A small gear motor drives a chain of ornamental gears in a wall clock. Design the gear on its shaft. Every other gear in view shows a screw head; this one should show a clean centre, and it must go on by hand from the front.

Measure back from the shaft's end. The shaft is 4 mm in diameter, with a flat 1.5 mm from its axis. A round groove, 0.25 mm deep and 0.8 mm wide, is centred 8.0 mm back. The mounting plate's face is 9.5 mm back.

The gear has 20 teeth, module 1.6, 20° pressure angle. It drives two 48-tooth gears at 54.6 mm centres, whose teeth lie from 0 to 4.5 mm back.

Torque is 1.2 N mm at 2.5 rpm, in a dry room. The finish is bronze to match the rest. 30,000 a year.

With no screw allowed, the gear has to snap on. It is moulded in ABS, which flexes enough for this and takes the bronze paint; the bore is masked.

Behind the teeth a 6 mm hub reaches 4 mm further back and stops 1 mm short of the plate. Three 1.5 mm slits part it into jaws. One carries the flat that drives. The other two have beads that reach 0.2 mm into the shaft's groove. The slits run on into the gear's back, which puts the beads 5 mm from the jaws' roots. A jaw's wall is 0.95 mm, but its curve makes the section 1.4 mm deep, with the inner corners 0.73 mm from the neutral axis. They strain 3 x 0.73 x 0.2/5² = 1.8 % as the jaw snaps over, under the 2.5 % or so at which ABS yields.

In the mould the beads have to spring further, 0.25 mm off the 4.1 mm pin that forms the bore. That is 2.2 %, with little to spare. They can spring only once the hub is out of its cavity, so the pin must travel with the gear until then.

The bore is blind, so the front shows only a rounded 10 mm boss with a small raised cap. Six 5 mm spokes fill the middle. Tooth load is 1.2/16 = 0.075 N, so they are sized for looks and moulding.

The model, in FreeCAD:

```python
"""Drive pinion. Z points to the front from the teeth's back face; the shaft's end is at z = 4.5."""

import FreeCAD as App
import Part
from FreeCAD import Vector
from math import acos, asin, atan2, cos, degrees, hypot, radians, sin, sqrt, tan

THIN = 2
DRAFT = 1
FINE_DRAFT = 0.6  # on ribs and teeth
MODULE = 1.6
PRESSURE_ANGLE = 20
THINNING = 0.1
PINION = (20, 0, 0, 10)
HOLES = 6
GEAR_W = 4.5
WEB_Z = 1.5
SPOKE_W, SPOKE_R, PINION_H = 5, 10.5, 6
SHAFT_D, SHAFT_FLAT, SHAFT_PLAY, SHAFT_IN, PINION_HUB_L = 4, 0.5, 0.1, 4.5, 4
JAWS, JAW_D, JAW_SLIT = 3, 6, 1.5  # the pinion's slit hub
BEAD_R, BEAD_IN, BEAD_Z = 0.4, 0.2, 0.5 - PINION_HUB_L  # its beads snap into a groove of the shaft

ORIGIN = Vector(0, 0, 0)
Z_AXIS = Vector(0, 0, 1)


def polar(r, angle, z=0):
    return Vector(r * cos(radians(angle)), r * sin(radians(angle)), z)


def turned(*points):
    """A solid of revolution about Z from the (r, z) points of its profile."""
    profile = [Vector(r, 0, z) for r, z in points]
    return Part.Face(Part.makePolygon(profile + profile[:1])).revolve(ORIGIN, Z_AXIS, 360)


def edges_at(shape, z):
    return [e for e in shape.Edges if all(abs(v.Z - z) < 1e-6 for v in e.Vertexes)]


def arc(start, end, centre):
    """The shorter arc about the centre."""
    middle = (start + end) * 0.5 - centre
    middle = centre + middle * ((start - centre).Length / middle.Length)
    return Part.Arc(start, middle, end).toBSpline().toShape()


def gear_outline(teeth, z):
    """Full-depth teeth, one on the x axis; each flank is the arc through two points of its involute
    and a root point, which lies radially below the involute's start if the root is inside the base circle.
    The draft narrows the outline with its height z."""
    pitch_r = MODULE * teeth / 2
    base_r = pitch_r * cos(radians(PRESSURE_ANGLE))

    def involute(r):
        angle = acos(min(1, base_r / r))
        return degrees(tan(angle) - angle)

    half = 90 / teeth - degrees(THINNING / 2 / pitch_r) + involute(pitch_r)
    root_r, tip_r = pitch_r - 1.25 * MODULE, pitch_r + MODULE
    flank = Part.Circle(*[polar(r, half - involute(r), z) for r in (root_r, pitch_r, tip_r)])
    centre, flank_r = flank.Center, flank.Radius

    def crossing(r, distance):
        """Angle of the point at radius r that is this far from the flank's centre."""
        d = hypot(centre.x, centre.y)
        return degrees(atan2(centre.y, centre.x) + acos((r**2 + d**2 - distance**2) / (2 * r * d)))

    def mirrored(p):
        return Vector(p.x, -p.y, p.z)

    inset = z * tan(radians(FINE_DRAFT))
    fillet_r = 0.3 * MODULE
    root_half = crossing(root_r + fillet_r, flank_r + fillet_r)
    fillet = polar(root_r + fillet_r, root_half, z)
    root = polar(root_r - inset, root_half, z)
    foot = centre + (fillet - centre) * ((flank_r - inset) / (flank_r + fillet_r))
    tip = polar(tip_r - inset, crossing(tip_r - inset, flank_r - inset), z)
    following = polar(root_r - inset, 360 / teeth - root_half, z)
    axis = Vector(0, 0, z)

    # start, end and centre of each arc
    tooth = [
        (mirrored(root), mirrored(foot), mirrored(fillet)),
        (mirrored(foot), mirrored(tip), mirrored(centre)),
        (mirrored(tip), tip, axis),
        (tip, foot, centre),
        (foot, root, fillet),
        (root, following, axis),
    ]
    edges = []
    for i in range(teeth):
        turn = App.Rotation(Z_AXIS, 360 * i / teeth)
        edges += [arc(*[turn.multVec(p) for p in points]) for points in tooth]
    return Part.Wire(edges)


def gear_blank(wheel, rim_r, back_d, boss_h):
    """Toothed rim, a web sunk from both sides, and the boss."""
    teeth, _, _, boss_d = wheel
    web_top = WEB_Z + THIN
    back = turned((back_d / 2, 0), (rim_r, 0), (rim_r - 0.2, WEB_Z), (back_d / 2 + 0.2, WEB_Z))
    back = back.makeFillet(0.5, edges_at(back, WEB_Z))
    front = turned((0, web_top), (rim_r - 0.2, web_top), (rim_r, GEAR_W), (0, GEAR_W))
    front = front.makeFillet(0.5, edges_at(front, web_top))
    boss = turned((0, web_top), (boss_d / 2, web_top), (boss_d / 2 - 0.2, boss_h), (0, boss_h))
    boss = boss.makeFillet(0.6, edges_at(boss, boss_h))
    gear = Part.makeLoft([gear_outline(teeth, 0), gear_outline(teeth, GEAR_W)], True, True)
    return gear.cut(back).cut(front).fuse(boss)


def flatted(d, z):
    """A round section with the motor shaft's flat."""
    flat = SHAFT_D / 2 - SHAFT_FLAT
    half = sqrt((d / 2) ** 2 - flat**2)
    start, end = Vector(flat, half, z), Vector(flat, -half, z)
    round_side = Part.Arc(start, Vector(-d / 2, 0, z), end).toShape()
    return Part.Face(Part.Wire([round_side, Part.LineSegment(end, start).toShape()]))


pinion = gear_blank(PINION, SPOKE_R + 0.8, JAW_D, PINION_H)

# windows between the spokes
corner = 180 / HOLES - degrees(asin(SPOKE_W / 2 / SPOKE_R))
inner = Vector(SPOKE_W / 2 / sin(radians(180 / HOLES)), 0, WEB_Z)
right = polar(SPOKE_R, -corner, WEB_Z)
left = polar(SPOKE_R, corner, WEB_Z)
window = Part.Face(
    Part.Wire(
        [
            Part.LineSegment(inner, right).toShape(),
            Part.Arc(right, Vector(SPOKE_R, 0, WEB_Z), left).toShape(),
            Part.LineSegment(left, inner).toShape(),
        ]
    )
).extrude(Vector(0, 0, THIN))
upright = [e for e in window.Edges if abs(e.Vertexes[0].Z - e.Vertexes[-1].Z) > THIN / 2]
window = window.makeFillet(0.6, upright)
for i in range(HOLES):
    pinion = pinion.cut(window.rotated(ORIGIN, Z_AXIS, 360 * i / HOLES))

pinion = pinion.fuse(turned((0, PINION_H), (2.5, PINION_H), (2, PINION_H + 0.6), (0, PINION_H + 0.6)))

# one jaw carries the flat that drives; beads in the other two keep the pinion on
pinion = pinion.fuse(
    turned((0, -PINION_HUB_L), (JAW_D / 2 - 0.05, -PINION_HUB_L), (JAW_D / 2, 0), (0, 0))
)
bore = flatted(SHAFT_D + SHAFT_PLAY, -PINION_HUB_L).extrude(Vector(0, 0, SHAFT_IN + PINION_HUB_L))
pinion = pinion.cut(bore)
beads = Part.makeTorus(SHAFT_D / 2 - BEAD_IN + BEAD_R, BEAD_R, Vector(0, 0, BEAD_Z), Z_AXIS)
pinion = pinion.fuse(beads)

# the slits widen towards the open end of the hub
slit_h = WEB_Z + PINION_HUB_L
spread = 2 * slit_h * tan(radians(DRAFT))
x, y = (JAW_D / 2 + spread) / 2, (JAW_SLIT + spread) / 2
x_top, y_top = JAW_D / 4, JAW_SLIT / 2
slit = Part.makeWedge(-x, 0, -y, -y_top, -x_top, x, slit_h, y, y_top, x_top)
slit.Placement = App.Placement(
    Vector(JAW_D / 2, 0, -PINION_HUB_L), App.Rotation(Vector(1, 0, 0), 90)
)
for i in range(JAWS):
    pinion = pinion.cut(slit.rotated(ORIGIN, Z_AXIS, 180 / JAWS + 360 * i / JAWS))

result = pinion.removeSplitter()
Part.show(result)
```
